A hand lever locks a machine slide by pressing on the side of its hardened, ground guide rail. This small part goes between the lever's M8 stud and the rail, so the turning steel stud never touches the rail.

Measured outwards from the rail's flank:

- The flank is flat over a height of 8 mm, centred on the stud's axis.
- The clamp body starts at 4.2 mm. A plain 6.8 mm hole runs to 10.7 mm, and an M8 thread from there to the body's outside at 27.7 mm.
- The part goes in from outside, through the thread.
- The stud should engage at least 12 mm of thread when tight.
- Pressing force about 4 kN.
- The runner blocks use the same rail, so it must not be marked.
- 40 a year.

The pad must be softer than the rail yet stand 4 kN. Free-cutting brass does both, and turns quickly from rod.

At 6.7 mm diameter the pad slides through the tapped hole and is guided by the 6.8 mm bore. Its whole face lies within the 8 mm flat. Inside the 0.3 mm chamfer the end face has 29 mm², so the pressure is about 137 MPa.

The length is 13 mm. The outer end then stands 2.3 mm inside the threaded part, where the stud can reach it, and the stud still has 14.7 mm of thread. The inner 4.2 mm bridges the gap to the rail, and 6.5 mm stays guided in the plain hole. Both ends are alike, so it cannot go in the wrong way round.

CAD program (CadQuery, mm):

```python
"""Clamp pad."""

import cadquery as cq

PAD_D = 6.7
PAD_L = 13

pad = (
    cq.Workplane("XY")
    .circle(PAD_D / 2)
    .extrude(PAD_L)
    .faces("<Z or >Z")
    .edges()
    .chamfer(0.3)
)

result = pad
```
